Inside a drone's nose, a small camera tilts about a level axis ahead of the frame; this bracket carries it. From the axis' centre (x to the left, y aft, z up), the frame plate's top lies at z = 2 and its front edge at y = 46. It has two 3.4 mm holes at x = ±12, y = 55, reached from below. The tilting cradle fills x = ±17 and turns on a 3 mm pin on its right. On its left a 13 g servo drives it: a body of 22.8 x 12.2 mm centred at y = 5.3, with the inner face of its ears at x = 25.6 and their holes 27.8 apart. The servo can stall at 0.18 N m. A clear pane in front must not show reflections. We build 20 a year.

The axis lies 46 mm ahead of the plate, so the bracket is a small fork that reaches forward from a foot on the plate. Printed PA12 gives both cheeks, the servo's pocket and the foot in one piece, and keeps the pin and the servo in line without adjustment. Black paint stops it mirroring in the pane.

The cheeks are 18 mm high in front and step up to pass over the plate's edge. The right one is 3 mm thick, with a 3.3 mm hole in which the pin turns. The left one is 4.3 mm, which brings the servo's body flush with its inner face, and two tapping screws hold the ears.

The foot is a crosswise bar, 10 mm wide and 7 high, with two M3 inserts for screws from below. The servo stalls when something blocks the camera. At the lens's tip, 15 mm from the axis, that takes 0.18 N m / 15 mm = 12 N. Pushing up there, 75 mm ahead of the foot's rear edge, it pries on the screws, 5 mm from that edge, with 12 N x 75 mm / 5 mm = 180 N. Each insert takes 90 N, or 1.4 MPa round its 4 mm hole over 5 mm of length, which is slight.

The model, in build123d:

```python
"""Camera bracket."""

from build123d import *

ARM_Z = 420  # plane of the arms
PLAY = 0.3  # round what slides in a printed piece
INSERT_LENGTH = {3: 5, 4: 8}  # heat-set inserts, in holes of d + 1
SOCKET_H = 46
LOWER_DECK_TOP = ARM_Z - SOCKET_H / 2
TILT_Y = -178
TILT_Z = 395
CAMERA_SIDE = 20
CRADLE_CHEEK = 7
BRACKET_T = 3
BRACKET_SCREWS = (12, -123)
SERVO_L = 22.8
SERVO_W = 12.2
SERVO_AXIS = 6.1
SERVO_UP = 6.8
SERVO_COLLAR = 4
SERVO_HOLES = 27.8
PIN_D = 3
SERVO_X = CAMERA_SIDE / 2 + CRADLE_CHEEK + PLAY + SERVO_COLLAR + SERVO_UP
SERVO = Location(Plane((SERVO_X, 0, 0), x_dir=(0, -1, 0), z_dir=(-1, 0, 0)))


def both(points):
    """The points and their mirror images across the centre plane."""
    return [(side * p[0], *p[1:]) for p in points for side in (1, -1)]


def at(place, *point):
    return tuple((place * Pos(*point)).position)


def prism(plane, outline, low, high):
    """An outline on a plane, drawn out from low to high along its normal."""
    wire = Wire.make_polygon([plane.from_local_coords((u, v, low)) for u, v in outline])
    return Solid.extrude(Face(wire), plane.z_dir * (high - low))


def block(x=(-600, 600), y=(-600, 600), z=(-600, 600)):
    return Solid.make_box(x[1] - x[0], y[1] - y[0], z[1] - z[0], Plane((x[0], y[0], z[0])))


def rod(start, way, d, length):
    return Solid.make_cylinder(d / 2, length, Plane(start, z_dir=way))


SIDE = Plane.YZ  # outlines as seen from the side: y, z
CRADLE_X = CAMERA_SIDE / 2 + CRADLE_CHEEK
SERVO_MID = SERVO_AXIS - SERVO_L / 2
SERVO_SCREWS = [at(SERVO, SERVO_MID + end * SERVO_HOLES / 2, 0, 0) for end in (1, -1)]

foot, floor = BRACKET_SCREWS[1] - TILT_Y, LOWER_DECK_TOP - TILT_Z
top = floor + INSERT_LENGTH[3] + 2
cheeks = [(-CRADLE_X - PLAY - BRACKET_T, BRACKET_T, 6), (SERVO_X - SERVO_UP, SERVO_UP - 2.5, 13)]
with BuildPart() as bracket:
    add(block((cheeks[0][0], SERVO_X - 2.5), (foot - 5, foot + 5), (floor, top)))
    for x, thickness, front in cheeks:
        add(prism(SIDE, [(-front, -5), (-front + 4, -top), (foot - 20, -top), (foot - 10, floor - 2), (foot - 10, floor + 0.5), (foot, floor + 0.5), (foot, top), (-front + 4, top), (-front, 5)], x, x + thickness))
    with Locations(SERVO * Pos(SERVO_MID, 0, 0)):
        Box(SERVO_L + 0.5, SERVO_W + 0.5, 2 * SERVO_UP + 1, mode=Mode.SUBTRACT)
    add([rod(screw, (-1, 0, 0), 1.7, SERVO_UP) for screw in SERVO_SCREWS], mode=Mode.SUBTRACT)
    add(rod((0, 0, 0), (-1, 0, 0), PIN_D + PLAY, 30), mode=Mode.SUBTRACT)
    add([rod((x, foot, floor), (0, 0, 1), 4, 7) for x, _ in both([BRACKET_SCREWS])], mode=Mode.SUBTRACT)

result = bracket.part
```
